A robotic arm stands near the left edge of a rover's deck, which is thin sheet. This part spreads the arm's load into the body's two side rails. Users also want to bolt other instruments along it without drilling. Five a year.

Datum: the part's middle, on the deck; x forward, y left. The body is 340 mm wide.

- The rails take M5 screws from above at (±45, ±162.5). At the left those screws also hold the arm's foot plate; at the right their heads should not stand proud.
- The foot plate, 5 mm thick, lies on top, centred at y = 140. It needs two more M5 fixings at (±45, 117.5).
- Two arm cables go down to the deck at (0, 50) in a 9 mm rubber sleeve.

The arm weighs about 75 N with its load and tips its foot with up to 40 N m in any direction. Sand and weather.

The need to add instruments without drilling points to slotted profile: 30 × 120 mm, 6063-T6, bought by length and only sawn and drilled. It is 340 mm long, the body's full width, so both rails share the tipping load.

Its slots are 30 mm apart, which puts the outer two at x = ±45, exactly over the rail screws. Slot nuts there also take the foot plate's two inner screws, so these need no holes.

All four rail screws have 5.5 mm holes right through. On the right, the slot's mouth is opened to 9 mm, so that an 8.5 mm cap head drops to the slot's floor and stays below the surface. On the left the heads sit on the foot plate.

The 9 mm cable hole at x = 0 goes down through the middle hollow cell, between the slots, and so leaves them whole.

The part in build123d (millimetres):

```python
"""Arm beam. The solid's origin is its centre, 15 mm above the deck: x forward, y up, z to the right.

BEAM_BOLTS and ARM_BUSH are places on the deck, x forward and y left, from a point 42 mm behind the beam's middle.
"""

from collections import namedtuple
from build123d import *

PITCHES = {2.5: 0.45, 3: 0.5, 4: 0.7, 5: 0.8, 6: 1, 12: 1.5, 16: 1.5, 20: 1.5}
CLEAR = {2.5: 2.9, 3: 3.4, 4: 4.5, 5: 5.5, 6: 6.6}
BODY_W = 340
PANEL_T = 1.5
RAIL = 12
RAIL_Y = BODY_W / 2 - PANEL_T - RAIL / 2
BEAM_X, BEAM_L, BEAM_H, BEAM_SLOTS = 42, 340, 30, 4  # slotted profile 30 x 120, slot 8
SLOT = ((4.1, 0), (4.1, 2.2), (8.25, 2.2), (8.25, 4.8), (4.4, 9))  # half width, depth
BEAM_CELL = ((4.5, 12.8), (4.5, 9.3), (8.8, 5))
BEAM_CORE_D, BEAM_BOLT_X, BEAM_ACCESS = 6.8, 1.5 * BEAM_H, 9
BUSH_HOLE = 9
ARM_BUSH = (BEAM_X, 50)
Turned = namedtuple("Turned", "outside bore")
Holes = namedtuple("Holes", "places d depth thread sink ream", defaults=(0, 0, False))


def half_section(shape):
    """The face that is revolved about Z; without a bore it reaches the axis."""
    inside = shape.bore or [(0, shape.outside[0][1]), (0, shape.outside[-1][1])]
    return Face(Wire.make_polygon([(d / 2, 0, z) for d, z in (*shape.outside, *inside[::-1])]))


def clear(places, size, depth, sunk=False):
    return Holes(places, CLEAR[size], depth, sink=2.24 * size * sunk)


def drill(*patterns):
    """Cuts the patterns into the part that is being built; each hole runs down its place's z."""
    for p in patterns:
        core = p.d - PITCHES[p.d] if 0 < p.thread < p.depth else p.d
        mouth = [(p.sink, 1), (p.sink, 0), (p.d, (p.d - p.sink) / 2)] if p.sink else [(p.d, 1)]
        thread = [(p.d, -p.thread), (core, -p.thread)] * (core < p.d)
        cutter = Solid.revolve(half_section(Turned([*mouth, *thread, (core, -p.depth)], [(0, 1), (0, -p.depth - 0.3 * core)])), 360, Axis.Z)
        with Locations(*p.places):
            add(cutter, mode=Mode.SUBTRACT)


BEAM_BOLTS = [Pos(BEAM_X + x, y) for x in (-BEAM_BOLT_X, BEAM_BOLT_X) for y in (-RAIL_Y, RAIL_Y)]
BEAM_CORES = [BEAM_H * (k - (BEAM_SLOTS - 1) / 2) for k in range(BEAM_SLOTS)]
BEAM_FACE = Rot(-90, 0, 0) * Pos(-BEAM_X, 0, BEAM_H / 2)  # takes places on the deck to the beam's top
BEAM_HOLES = (Holes([BEAM_FACE * Pos(*ARM_BUSH)], BUSH_HOLE, BEAM_H), Holes([BEAM_FACE * p for p in BEAM_BOLTS[::2]], BEAM_ACCESS, SLOT[3][1]),
              clear([BEAM_FACE * p for p in BEAM_BOLTS], 5, BEAM_H))


def beam_section():
    with BuildSketch() as sketch:
        Rectangle(BEAM_SLOTS * BEAM_H, BEAM_H)
        mouths = [Pos(x, 0) * Rot(0, 0, a) for x in BEAM_CORES
                  for a in (0, 180)] + [Pos(BEAM_CORES[0], 0) * Rot(0, 0, 90), Pos(BEAM_CORES[-1], 0) * Rot(0, 0, -90)]
        with Locations(*mouths):
            Polygon(*[(-w, BEAM_H / 2 - z) for w, z in SLOT], *[(w, BEAM_H / 2 - z) for w, z in SLOT[::-1]], align=None, mode=Mode.SUBTRACT)
        with Locations(*[(x, 0) for x in BEAM_CORES]):
            Circle(BEAM_CORE_D / 2, mode=Mode.SUBTRACT)
        with Locations(*[(x + BEAM_H / 2, 0) for x in BEAM_CORES[:-1]]):
            right = [(x, -y) for x, y in BEAM_CELL] + list(BEAM_CELL[::-1])
            Polygon(*right, *[(-x, -y) for x, y in right], align=None, mode=Mode.SUBTRACT)
    return sketch.sketch


with BuildPart() as part:
    extrude(beam_section(), BEAM_L / 2, both=True)
    drill(*BEAM_HOLES)

result = part.part
```
